This block carries the main stage of a proportional relief valve on an ISO 6264 size 10 subplate: four M12 bolts on a 53.8 mm square, a 6 mm pin 26.9 mm beside P, T 25.4 mm to one side of P and X 22.2 mm to the other, between two bolts. From the mounting face up the P axis, a sleeve stands at 17 mm, 24 mm across to 40 mm and 26 mm from 42.5 mm, sealed at 20.3 and 49 mm, and spills 80 L/min to T through windows from 28 to 36 mm; the pilot housing sits at 56 mm on M8 screws entering 15 mm (13.5 mm towards T, ±22 mm; 38.5 mm towards X, ±16 mm) and takes oil above X, fed from P through an M5 orifice. P and X hold 315 bar, T 210 bar, and 3,000 are needed a year.

Oil must get from the sleeve's windows to T through a room 33 mm wide that lies under a 26 mm bore, where no straight tool reaches. That room is cored, so the body is sand cast in grey iron and then machined. It spans 27 to 40 mm and takes in the whole of the windows.

The sleeve's bore is 24 mm below and 26 mm above, so the lower seal passes the upper bore freely. The 24 mm bore opens in a machined ledge 1 mm below the cored floor, which gives the seal a cut lead-in.

A straight drilling enters from the X end, 10 mm up, crosses the X way and reaches P, with the orifice's seat between the two.

Above a 26 mm foot the sides step in to 14.5 mm from the centre line beside the bolts, which frees their heads. A wider rib between them holds the M8 threads at ±22 mm.

The model, in CadQuery:

```python
"""Main body."""

from math import radians, tan
import cadquery as cq

STOCK, DRAFT, CAST_R, BLEND_R, ROOT_R = 2.5, 1.5, 3, 2, 1.5  # castings, parted at y = 0
DRILL_POINT = 140
PITCH, FINE = {3: 0.5, 4: 0.7, 5: 0.8, 8: 1.25}, 1
CORD = 2
GLAND_DEPTH = 1.5
LEAD_IN = 60
FLARE = 0.8
FLARE_L = FLARE / tan(radians(LEAD_IN / 2))
RING_HOLD = 0.98
BOLT_PITCH, BOLT_D, BOLT_SEAT_D, BOLT_SEAT_Z = 53.8, 14.5, 19, 25.5
PORT_X, PORT_T, PORT_D, VENT_D, PORT_SEAL, VENT_SEAL = 22.2, -25.4, 14, 4.8, 17, 6
PORTS = [(0, PORT_SEAL), (PORT_T, PORT_SEAL), (PORT_X, VENT_SEAL)]
BOLTS = [(x, side * BOLT_PITCH / 2) for x in (PORT_X, PORT_X - BOLT_PITCH) for side in (-1, 1)]
PIN_AT = (0, BOLT_PITCH / 2)
PIN_D = 6
PIN_HOLE = 9
BODY_H, BODY_END, FOOT_H, FOOT_Y, WAIST_Y, RIB_Y = 56, 51, 26, 39, 14.5, 32.5
BODY_PLAN = [(-41.3, 0), (-40.3, FOOT_Y, 3), (32.3, FOOT_Y, 3), (33, 23, 1), (41, 23, 8), (BODY_END + STOCK, 15.5), (BODY_END + STOCK + 0.4, 0)]
BODY_SIDE = [(-50, -STOCK - 0.5), (60, -STOCK - 0.5), (60, BODY_H + STOCK + 0.5), (-38.7, BODY_H + STOCK + 0.5)]
BOLT_RECESS = [(-50, WAIST_Y), (-21, WAIST_Y, 10), (-17, RIB_Y, 2), (11.3, RIB_Y, 2), (12.3, WAIST_Y, 10), (32, WAIST_Y, 11), (44, 50), (-50, 50)]
RIB_SHOULDERS = [(-22, 18, 54.5), (-6, 12, 51)]  # from x, y where the slope starts 5 over the joint face, z at the rib's face
GALLERY_D = 33
GALLERY_X = -1.5
GALLERY_Z = 27
GALLERY_H = 13
GALLERY_W = 16
SCREW_D = 8
SCREW_THREAD = 17.5
SCREW_HOLE = 20.5
SCREWS = [(x, side * y) for x, y in ((-13.5, 22), (38.5, 16)) for side in (-1, 1)]
WAY_D = 4.2
FEED_Z = 10
PAST = 2
PLUG_D = 10
PLUG_THREAD = 9.5
JET_X = 16
JET_D = 5
JET_THREAD = 8.8
SLEEVE_Z = 17
SLEEVE_D = 26
SLEEVE_NOSE_D = 24
LEDGE_Z = GALLERY_Z - 1


def recess_d(seal):
    return round((seal + 2 * CORD) * RING_HOLD, 1)


def under(x, y):
    """A workplane on the mounting face, seen from below."""
    return cq.Workplane(cq.Plane((x, y, 0), (1, 0, 0), (0, 0, -1)))


def rounded(corners):
    """A sketch through corners (u, v) or (u, v, radius)."""
    points = [corner[:2] for corner in corners]
    sketch = cq.Sketch().polygon([*points, points[0]])
    for u, v, *radius in corners:
        if radius:
            sketch = sketch.vertices(cq.selectors.NearestToPointSelector((u, v, 0))).fillet(*radius).reset()
    return sketch


def drill(at, d, depth):
    """Holes that end in the drill's point, down from the points of a workplane."""
    point = d / 2 / tan(radians(DRILL_POINT / 2))
    hole = cq.Workplane("XZ").polyline([(0, 0), (d / 2, 0), (d / 2, -depth), (0, -depth - point)]).close().revolve().val()
    return at.eachpoint(lambda loc: hole.moved(loc), combine=False)


def lead_in(d, z):
    """The cone at the mouth of a bore for its O-ring."""
    return cq.Solid.makeCone(d / 2, d / 2 + FLARE, FLARE_L, cq.Vector(0, 0, z - FLARE_L))


def jet_drilling(body, face, z):
    """Cuts a plugged cross drilling with a seat for an orifice, in to the main axis."""
    end = cq.Workplane("YZ", origin=(face, 0, z))
    return (
        body.cut(end.circle(PLUG_D / 2).extrude(-PLUG_THREAD))
        .cut(end.circle((PLUG_D - FINE) / 2).extrude(-(face - JET_X)))
        .cut(end.circle(JET_D / 2).extrude(-(face - JET_X + JET_THREAD)))
        .cut(drill(end, WAY_D, face + PAST))
    )


def drafted(side):
    """A side outline that narrows away from the parting."""
    return cq.Workplane("XZ").polyline(side).close().extrude(FOOT_Y + 5, both=True, taper=DRAFT)


def body_casting():
    above_floor = (
        cq.Workplane("XY")
        .transformed(rotate=(-1, 0, 0), offset=(0, FOOT_Y + 12, FOOT_H))
        .rect(200, 200)
        .extrude(2 * BODY_H)
    )
    recess = (
        cq.Workplane("XY", origin=(0, 0, FOOT_H))
        .placeSketch(rounded(BOLT_RECESS))
        .extrude(BODY_H)
        .intersect(above_floor)
        .faces("<Z")
        .edges()
        .fillet(ROOT_R)
    )
    block = cq.Workplane("XY", origin=(0, 0, -10)).placeSketch(rounded(BODY_PLAN)).extrude(BODY_H + 20)
    walls = cq.Compound.makeCompound(block.faces("not |Z").vals())

    def on_rim(edge):
        """Whether an edge is where the recess breaks out of the outer walls."""
        if edge.BoundingBox().zmin < FOOT_H or edge.Center().z > BODY_H:
            return False
        return cq.Vertex.makeVertex(*edge.positionAt(0.5).toTuple()).distance(walls) < 0.01

    casting = block.cut(recess).edges().filter(on_rim).fillet(BLEND_R)
    for x, y, z in RIB_SHOULDERS:
        side = [(y, BODY_H + 5), (RIB_Y - 0.3, z, CAST_R), (RIB_Y + 1, z - 10), (FOOT_Y, BODY_H + 5)]
        start = cq.Workplane("YZ", origin=(x, 0, 0)).transformed(rotate=(0, DRAFT, 0)).plane
        profile = rounded(side).faces().val().moved(start.location)
        casting = casting.cut(cq.Workplane(obj=cq.Solid.extrudeLinear(profile, cq.Vector(PORT_X - x, 0, 0))))
    return casting.intersect(drafted(BODY_SIDE)).mirror("XZ", union=True)


def gallery():
    """The cored room that leads from the sleeve's windows to T."""
    way = cq.Workplane("XY", origin=(PORT_T / 2, 0, GALLERY_Z)).slot2D(GALLERY_W - PORT_T, GALLERY_W).extrude(GALLERY_H)
    return (
        cq.Workplane("XY", origin=(GALLERY_X, 0, GALLERY_Z))
        .circle(GALLERY_D / 2)
        .extrude(GALLERY_H)
        .union(way)
        .edges("|Z")
        .filter(lambda e: PORT_T + 1 < e.Center().x < GALLERY_X)
        .fillet(CAST_R)
        .faces("|Z")
        .edges()
        .fillet(BLEND_R)
    )


envelope = cq.Workplane("XY", origin=(BODY_END - 120, 0, 0)).box(120, 100, BODY_H, centered=(False, True, False))
body = body_casting().intersect(envelope).cut(gallery())

for x, seal in PORTS:
    port = under(x, 0)
    body = body.cut(port.circle(recess_d(seal) / 2).extrude(-GLAND_DEPTH))
    body = body.cut(drill(port, *((VENT_D, BODY_H / 2) if x == PORT_X else (PORT_D, GALLERY_Z + PAST))))
body = body.cut(drill(under(*PIN_AT), PIN_D, PIN_HOLE))

body = body.cut(cq.Workplane("XY").pushPoints(BOLTS).circle(BOLT_D / 2).extrude(BODY_H))
body = body.cut(cq.Workplane("XY", origin=(0, 0, BOLT_SEAT_Z)).pushPoints(BOLTS).circle(BOLT_SEAT_D / 2).extrude(BODY_H))

top = cq.Workplane("XY", origin=(0, 0, BODY_H))
body = (
    body.cut(top.circle(SLEEVE_NOSE_D / 2).extrude(-(BODY_H - SLEEVE_Z)))
    .cut(top.circle(SLEEVE_D / 2).extrude(-(BODY_H - LEDGE_Z)))
    .cut(lead_in(SLEEVE_D, BODY_H))
    .cut(drill(top.pushPoints([(PORT_X, 0)]), WAY_D, BODY_H / 2))
    .cut(top.pushPoints(SCREWS).circle(SCREW_D / 2).extrude(-SCREW_THREAD))
    .cut(drill(top.pushPoints(SCREWS), SCREW_D - PITCH[SCREW_D], SCREW_HOLE))
    .cut(lead_in(SLEEVE_NOSE_D, LEDGE_Z))
)
body = jet_drilling(body, BODY_END, FEED_Z)

result = body
```
